The top of our incubator cabinet needs closing. The lid is 680 mm wide and fills the 644 mm between the front frame and the rear cover, its upper face flush with the frame's top edge. All heights below are measured down from that face, and x from the centre line.

At the sides it lies on the side panels' top flanges, 24 mm wide. The panels' upright flanges fill each corner beyond x ±306. Screws of 4.2 mm come through the frame at x ±160 and through the rear cover at x 0, all 12 mm down. The cabinet holds 230 V parts, so the two front screws also earth the lid to the frame, which is free of paint round them. Behind the frame, insulation starts 23 mm down.

The hot chamber hangs from the frame on studs and pulls the frame's thin top rail backward with up to 185 N. The lid has to back that rail. People touch it and wipe it with ethanol. Make 1,500 a year.

A cover that also props the frame's top rail needs a stiff edge at the front. I fold 1 mm galvanised sheet down at front and rear, after laser cutting, and powder-coat it. The front flange's outer face is masked round its two screw holes, so that bare metal meets the frame and earths the lid. The sheet lies in the direction of the thrust, so it is stiff there although it is thin.

Each flange is 20 mm deep overall. That leaves 8 mm of metal below the screws' centres and keeps 3 mm clear of the insulation. If the rail leans on the flange's lower edge with the full 185 N, the bend sees 185 x 20 / (610 x 1² / 6) = 36 MPa, which is low for mild steel.

The flanges are 610 mm long, so they pass between the side panels' uprights with 1 mm at each end. The two sides stay flat and rest on the panels. Three 3.2 mm pilot holes take the tapping screws, two in front and one behind.

CAD program (OpenSCAD, mm):

```openscad
// Lid, in its place on the cabinet. The origin is on the floor, under the middle of the front frame's face;
// y runs to the back and z up, so the lid's upper face is at z = TOP.

$fn = 96;

WIDTH = 680;
TOP = 870;
BACK = 646;
SHEET = 1;
FRAME_T = 2;
RETURN = 34;
PILOT = 3.2;

LID_SCREWS = [for (x = [-160, 160]) [x, 0, TOP - 12]];
COVER_SCREW = [0, BACK + SHEET, TOP - 12];

flange = [-20, WIDTH - 2 * RETURN - 2];  // height, span


function arc(x, y, r, from, to) =
    let (steps = $fn / 4)
    [for (i = [0 : steps])
        let (a = from + (to - from) * i / steps)
        [x + r * cos(a), y + r * sin(a)]];

// Holes along Y.
module drill(places, d, depth = 10) {
    for (p = places)
        translate(p)
            rotate([90, 0, 0])
                cylinder(d = d, h = depth, center = true);
}

// Sheet folded down at x = reach, with an inside radius of one thickness.
module folded(reach, bottom, t, width) {
    rotate([90, 0, 0])
        linear_extrude(width, center = true)
            polygon(concat(
                [[reach - t, 0], [reach - t, t]],
                arc(reach, -t, 2 * t, 90, 0),
                [[reach + 2 * t, bottom], [reach + t, bottom]],
                arc(reach, -t, t, 0, 90)
            ));
}

// A panel on z = 0 with a flange at the north and south. A flange is [height, span]; a negative height folds down.
module tray(length, width, t, flange) {
    reach = width / 2 - 2 * t;
    translate([-length / 2, -reach, 0])
        cube([length, 2 * reach, t]);
    for (turn = [90, 270])
        rotate([0, 0, turn])
            folded(reach, flange[0] + t, t, flange[1]);
}


difference() {
    translate([0, (FRAME_T + BACK) / 2, TOP - SHEET])
        tray(WIDTH, BACK - FRAME_T, SHEET, flange);
    drill(concat(LID_SCREWS, [COVER_SCREW]), PILOT);
}
```
